- Closes the front end of an air muscle and ties it to a yoke.
- The muscle is a latex tube, 5 × 4.4 mm, inside a polyester braid with a 0.45 mm wall. Tube and braid are each bound on by hand, with 0.5 mm twine and 0.5 mm wire. The braid's end, fused against fraying, is then folded back over wire and plug, and two cable ties hold it there.
- It holds 3.4 bar and pulls 104 N; every muscle is tested at 210 N.
- The yoke has a wall 2.5 mm thick with a 3.2 mm hole, and a 0.5 mm fillet at the wall's foot. A flat seat lies 4.1 mm below the hole's axis and reaches 2.8 mm back from the wall.
- An M3 lock nut, 4 mm high, goes on from the front. It also sets the muscle's length, by up to 2 mm, and only the nut can be reached.
- The neighbouring muscle is 11.5 mm away.
- 40 a year.

Air and pull are held by different layers, so each gets its own groove. The latex is bound in a 4.4 mm groove near the nose. The braid is bound in a 4 mm groove behind it. Between them stands a 6.4 mm shoulder. The wire coil on the braid is 4.9 mm inside, so it can't slip over the shoulder. That stops the wire, but not the braid under it: friction and the folded end, held by its two cable ties, keep the braid from sliding out. So the 210 N test has to prove this binding on every muscle.

I turn the plug from 8 mm hexagon bar and leave 2.5 mm of the hexagon standing. One flat lies 0.1 mm above the yoke's seat, so the plug can't turn with its nut. A 6 mm boss, 0.5 mm high, keeps the hexagon off the fillet.

The M3 stud is 10 mm long beyond the boss: 2.5 mm for the wall, 4 mm for the nut, and the rest for adjustment. At the 210 N test its thread sees 210 / 5 = 42 MPa, which 6061-T6 bears easily.

The model, in OpenSCAD:

```openscad
// Blind plug.

$fn = 96;

BLADDER_BORE = 4.4;
// turned from hexagon bar
PLUG_D = 5;
BRAID_GROOVE_D = 4;
PLUG_EDGE = 0.4;
COLLAR_AF = 8;
COLLAR_L = 2.5;
BRAID_GROOVE = [0, 5];
SHOULDER_D = 6.4;
SHOULDER_EDGE = 0.2;
BLADDER_GROOVE = [6.5, 9];
PLUG_L = 11;
STUD_D = 3;
STUD_L = 13;
// keeps the hexagon off the yoke's fillet
STUD_BOSS_D = 6;
STUD_BOSS_L = 0.5;

// [r, z] from the collar to the nose: the braid's groove, the shoulder and the bladder's groove.
function plug_head() =
    let (
        land = PLUG_D / 2,
        braid = BRAID_GROOVE_D / 2,
        shoulder = SHOULDER_D / 2,
        bladder = BLADDER_BORE / 2,
        a = BRAID_GROOVE[0],
        b = BRAID_GROOVE[1],
        c = BLADDER_GROOVE[0],
        d = BLADDER_GROOVE[1]
    )
    [
        [braid, a],
        [braid, b],
        [shoulder - SHOULDER_EDGE, b],
        [shoulder, b + SHOULDER_EDGE],
        [shoulder, c - SHOULDER_EDGE],
        [shoulder - SHOULDER_EDGE, c],
        [bladder, c],
        [bladder, d],
        [land, d],
        [land, PLUG_L - PLUG_EDGE],
        [land - PLUG_EDGE, PLUG_L]
    ];

function blind_tail() =
    let (
        stud = STUD_D / 2,
        boss = STUD_BOSS_D / 2,
        seat = -COLLAR_L - STUD_BOSS_L
    )
    [
        [stud - PLUG_EDGE, -STUD_L],
        [stud, PLUG_EDGE - STUD_L],
        [stud, seat],
        [boss, seat],
        [boss, -COLLAR_L]
    ];

module collar() {
    translate([0, 0, -COLLAR_L])
        cylinder(h = COLLAR_L, r = COLLAR_AF / 2 / cos(30), $fn = 6);
}

module plug() {
    rotate_extrude()
        polygon(concat([[0, -STUD_L]], blind_tail(), plug_head(), [[0, PLUG_L]]));
    collar();
}

plug();
```
